This plate closes a gripper's housing from below and carries four finger units under it and four servo units above. 200 a year; splashed from below.

Datum: centre of the underside, z up. Everything marked * repeats every 90°.

- Sleeve: seat 116 mm bore, 5 deep, under a 113 mm shoulder; watertight.
- Pillars* on top, M4, radius 51, first at -27°; screw heads flush below. An O-ring in each pillar's end seals round its screw on the plate's top face.
- Finger unit*: M3 screws from below at x 18 and 47.5, y 0; 3 mm pins at (18.5, 6.5) and (42.5, 6.5).
- Servo unit*: M3 screws from above at (13.3, -20.5) and (32.3, -20.5); 3 mm pins at the same x, y -12.65.
- Rod bushes*: 7.58 mm shank, 118° shoulder to 8.8 mm, 7.85 mm barb 2.9 below the shoulder. Axes cross z 4.1 at x 25.7 and 35.0, tops leaning inward 12.5° and 7.5°.
- M6 antenna stud at (-24, 35), with its own O-ring; M3 clocking screw at (0, 54.5).
- All M3 screws in this plate have a sealing nylon patch.

At stall each servo pulls its finger unit up with 350 N.

A round plate that must seal in a bore is a turning job, so I turn it from 6061 and do the holes on the mill. It is 5 mm thick to fill the seat and 115.9 mm across, 0.1 under the bore. The rim groove is 2 mm wide with its floor at 113.6 mm, which leaves 1.2 mm for a 1.5 mm O-ring cord: 20% squeeze.

Screws for both units go into M3 threads through the plate. Plain screws would let water up these threads, so the nylon patches must be there. Pin holes are 2.97 mm, a press fit for 3 mm pins, with a small countersink to start them.

The leaning bush seats decide the tooling. Each is 7.5 mm, with a 118° cone above, as a spotting drill leaves it, for the shoulder. Below 2.6 mm of grip it opens to 8 mm, so the barb can spring out under an edge. All eight are drilled and reamed in one jig, which holds their angles. Pillar screws are countersunk from below and end flush. Their 4.5 mm holes don't seal by themselves: the O-rings in the pillars' ends do that, so the top face must be smooth round each hole.

The model, in CadQuery:

```python
"""Base plate. It closes the sleeve from below and carries all four finger modules"""

import math
import cadquery as cq

FINGERS = {"right": 0, "back": 90, "left": 180, "front": 270}
QUARTERS = list(FINGERS.values())
SEAT_D = 116  # the sleeve's bore round this plate
PLATE_T = 5
PLATE_D = SEAT_D - 0.1
EDGE = 0.3
GROOVE_W = 2
GROOVE_D = 113.6
PILLAR_R, PILLAR_ANGLE = 51, -27
KEY_AT = (0, 54.5)
LOCATOR_D = 3
LOCATOR_SEAT = 2.97
M4_CLEAR = 4.5
M4_SINK = 9.4
PORT_PLAY = 0.2
SPLAY = 10
SEAT_X, SEAT_Z = 33.7, -14.8
HOLDER_SCREWS = (18, 47.5)
HOLDER_LOCATORS = [(18.5, 6.5), (42.5, 6.5)]
LUG_BELOW = 7
SERVO_NOSE, COLLAR_H = 1.5, 0.5
CRANK_W = 63
HUB_T = 4.5
FORK_W = 5.3
GUIDE_U, GUIDE_Z = 4.6, PLATE_T - 0.9  # where each rod's bush stands on its seat
GUIDE_FAN = 2.5  # each of a unit's two bushes leans so much away from the other
BUSH_D = 7.5
BUSH_SPOT = 9
BUSH_CONE = 118  # its shoulder sits in the cone that the spotting drill leaves
BUSH_GRIP = 2.6
BARB_SPOT = 8
CRANK_Y = -HUB_T - FORK_W / 2
SERVO_Y = CRANK_Y - COLLAR_H - SERVO_NOSE
LUG_Y = SERVO_Y - LUG_BELOW
FOOT_SCREW_Y = -20.5
FOOT_PITCH = 19
ANTENNA_AT = (-24, 35)
ANTENNA_STUD = 6


def polar(r, angle):
    return r * math.cos(math.radians(angle)), r * math.sin(math.radians(angle))


def step(origin, lean, u, w):
    """The point u outward and w up from origin, in a frame that leans outward."""
    c, s = polar(1, lean)
    return origin[0] + u * c - w * s, origin[1] + u * s + w * c


def seat(u, w):
    """A point (x, z) of the finger unit: u along its slanted underside from the middle, w up from it."""
    return step((SEAT_X, SEAT_Z), SPLAY, u, w)


def seat_x(u, z):
    """Where the line at u, square to that underside, passes the height z."""
    x0, z0 = seat(u, 0)
    return x0 - (z - z0) * math.tan(math.radians(SPLAY))


def bush_place(s):
    """The place of a unit's inner (s = -1) or outer bush: both lean inward by SPLAY, and apart by GUIDE_FAN each."""
    return cq.Location((seat_x(s * GUIDE_U, GUIDE_Z), 0, GUIDE_Z), (0, 1, 0), s * GUIDE_FAN - SPLAY)


def cone_z(d):
    """The height at which a bush's seat is d across."""
    return (d - BUSH_D) / 2 / math.tan(math.radians(BUSH_CONE / 2))


PILLARS = [polar(PILLAR_R, PILLAR_ANGLE + a) for a in QUARTERS]
CRANK_X, CRANK_Z = seat(0, CRANK_W)
FOOT_SCREWS = [(CRANK_X + i * FOOT_PITCH / 2, FOOT_SCREW_Y) for i in (-1, 1)]
FOOT_LOCATORS = [(x, (LUG_Y + SERVO_Y) / 2) for x, _ in FOOT_SCREWS]


def all_round(points):
    """Points (x, y) of one finger module, repeated for all four."""
    return [step((0, 0), a, x, y) for a in QUARTERS for x, y in points]


def plate_rim():
    """The plate's edge from underside to top, with its O-ring groove."""
    r, low, high = PLATE_D / 2, (PLATE_T - GROOVE_W) / 2, (PLATE_T + GROOVE_W) / 2
    return [(r - EDGE, 0), (r, EDGE), (r, low), (GROOVE_D / 2, low), (GROOVE_D / 2, high), (r, high), (r, PLATE_T - EDGE), (r - EDGE, PLATE_T)]


def bush_cutter():
    """The bore of one bush, with the spotted cones at its shoulder and its barb."""
    top, low = cone_z(BUSH_SPOT), -BUSH_GRIP - cone_z(BARB_SPOT)
    profile = [
        (0, low - PLATE_T),
        (BARB_SPOT / 2, low - PLATE_T),
        (BARB_SPOT / 2, low),
        (BUSH_D / 2, -BUSH_GRIP),
        (BUSH_D / 2, 0),
        (BUSH_SPOT / 2, top),
        (BUSH_SPOT / 2, top + PLATE_T),
        (0, top + PLATE_T),
    ]
    return cq.Workplane("XZ").polyline(profile).close().revolve(360, (0, 0), (0, 1)).val()


plate = (
    cq.Workplane("XZ")
    .polyline([(0, 0), *plate_rim(), (0, PLATE_T)])
    .close()
    .revolve(360, (0, 0), (0, 1))
)

# the underside's workplane has its y axis reversed
plate = (
    plate.faces("<Z")
    .workplane(origin=(0, 0, 0))
    .pushPoints([(x, -y) for x, y in PILLARS])
    .cskHole(M4_CLEAR, M4_SINK, 90)
)

plate = (
    plate.faces(">Z")
    .workplane(origin=(0, 0, PLATE_T))
    .pushPoints([KEY_AT, *all_round([*[(x, 0) for x in HOLDER_SCREWS], *FOOT_SCREWS])])
    .hole(3)
    .pushPoints(all_round(HOLDER_LOCATORS + FOOT_LOCATORS))
    .cskHole(LOCATOR_SEAT, LOCATOR_D + 2 * EDGE, 90)
    .pushPoints([ANTENNA_AT])
    .hole(ANTENNA_STUD + PORT_PLAY)
)

bush = bush_cutter()
for a in QUARTERS:
    for s in (-1, 1):
        plate = plate.cut(bush.moved(cq.Location((0, 0, 0), (0, 0, 1), a) * bush_place(s)))

result = plate
```
